This lid closes the battery bay in the underside of a robotic mower. The owner removes it to change the pack. Datum: centre of the bay's mouth, on the flat floor, which faces down 68 mm above the lawn.

- Bay mouth: 48.6 x 126.6 mm, corners about 5 mm.
- Seal: a 2 mm foam gasket, 57 x 138 mm outside with a 48 x 126 mm opening, to be squeezed to 1.4 mm.
- Four bosses for 4.2 mm screws at (±33, ±40).
- A foam pad, 36 x 110 mm, sits under the 0.8 kg pack and presses on the lid.
- Load: the pack jolted at 10 g, about 80 N.
- Keep 50 mm free above the lawn.
- Hosing, mud and wet grass.
- 50,000 a year.

The lid has to squeeze its gasket evenly however hard the owner turns the screws. So each screw passes through an 8 mm pad that stands 1.4 mm high and meets the floor. The pads set the squeeze, and they lie just outside the gasket.

I mould it in glass-filled polypropylene, which wet grass and water don't harm. The plate is 80 x 148 mm and 3 mm thick. A rim reaches 4 mm further down round its edge and stiffens it between the screws, which carry only 80 / 4 = 20 N each from a jolt. The lowest point stays about 60 mm above the lawn.

A hollow spigot, 3 mm high and 47.6 x 125.6 mm at its root, centres the lid in the mouth with 0.5 mm to spare on each side. It also frames the foam pad. The mould parts at the sealing face, and the rim and spigot have 1.5° of draft.

The model, in FreeCAD:

```python
"""Battery lid. z = 0 is its sealing face, 1.4 mm below the bay's floor once the pads seat; z points up into the bay."""

import math
import FreeCAD as App
import Part
from FreeCAD import Vector


def slope(angle):
    return math.tan(math.radians(angle))


def both(spots):
    """Places on the right, and the same on the left."""
    return [(x, side * y) for x, y in spots for side in (1, -1)]


WALL = 3  # of the outer mouldings
DRAFT, PIN_DRAFT = 1.5, 0.6  # on walls; on ribs, bosses and core pins
BIG_CLEAR = 4.5
BATTERY_X = 264
BATTERY = (46, 124, 80)
BATTERY_SCREWS, BATTERY_LID = both([(BATTERY_X - 33, 40), (BATTERY_X + 33, 40)]), (80, 148)
GASKET_GAP = 1.4


def plan(oblong, z=0, grow=0):
    """A wire at height z round an oblong (length, width, corner radius), grown all round."""
    length, width, r = oblong
    x, y = length / 2 - r, width / 2 - r
    r += grow
    arcs = []
    for k, (cx, cy) in enumerate([(x, y), (-x, y), (-x, -y), (x, -y)]):
        angles = [math.radians(90 * k + a) for a in (0, 45, 90)]
        arcs.append(Part.Arc(*[Vector(cx + r * math.cos(a), cy + r * math.sin(a), z) for a in angles]))
    edges = []
    for arc, following in zip(arcs, arcs[1:] + arcs[:1]):
        edges.append(arc.toShape())
        edges.append(Part.LineSegment(arc.EndPoint, following.StartPoint).toShape())
    return Part.Wire(edges)


def drafted(oblong, z0, z1, draft=DRAFT, grow=0):
    """A block from z0 that narrows toward z1."""
    ends = [plan(oblong, z0, grow), plan(oblong, z1, grow - abs(z1 - z0) * slope(draft))]
    return Part.makeLoft(ends, True, True)


def pins(spots, z0, z1, d, draft=PIN_DRAFT):
    """Round posts, d across at z1 and wider toward z0."""
    root = d / 2 + (z1 - z0) * slope(draft)
    return [Part.makeCone(root, d / 2, z1 - z0, Vector(x, y, z0)) for x, y in spots]


def battery_lid_holes():
    return [(x - BATTERY_X, y) for x, y in BATTERY_SCREWS]


(long, wide), (pack_long, pack_wide, _) = BATTERY_LID, BATTERY
outline, pocket = (long, wide, 8), (pack_long, pack_wide, 4)

lid = drafted(outline, 0, -WALL - 4).cut(drafted(outline, -WALL - 4, -WALL, grow=-2.2))  # its rim stiffens it
spigot = drafted(pocket, 0, 3, grow=0.8).cut(drafted(pocket, 3, 0, grow=-1.2))
posts = pins(battery_lid_holes(), 0, GASKET_GAP, 8)  # these set the gasket's squeeze
lid = lid.multiFuse([spigot] + posts).removeSplitter()

for x, y in battery_lid_holes():
    lid = lid.cut(Part.makeCylinder(BIG_CLEAR / 2, WALL + GASKET_GAP, Vector(x, y, -WALL)))

result = lid.removeSplitter()
Part.show(result)
```
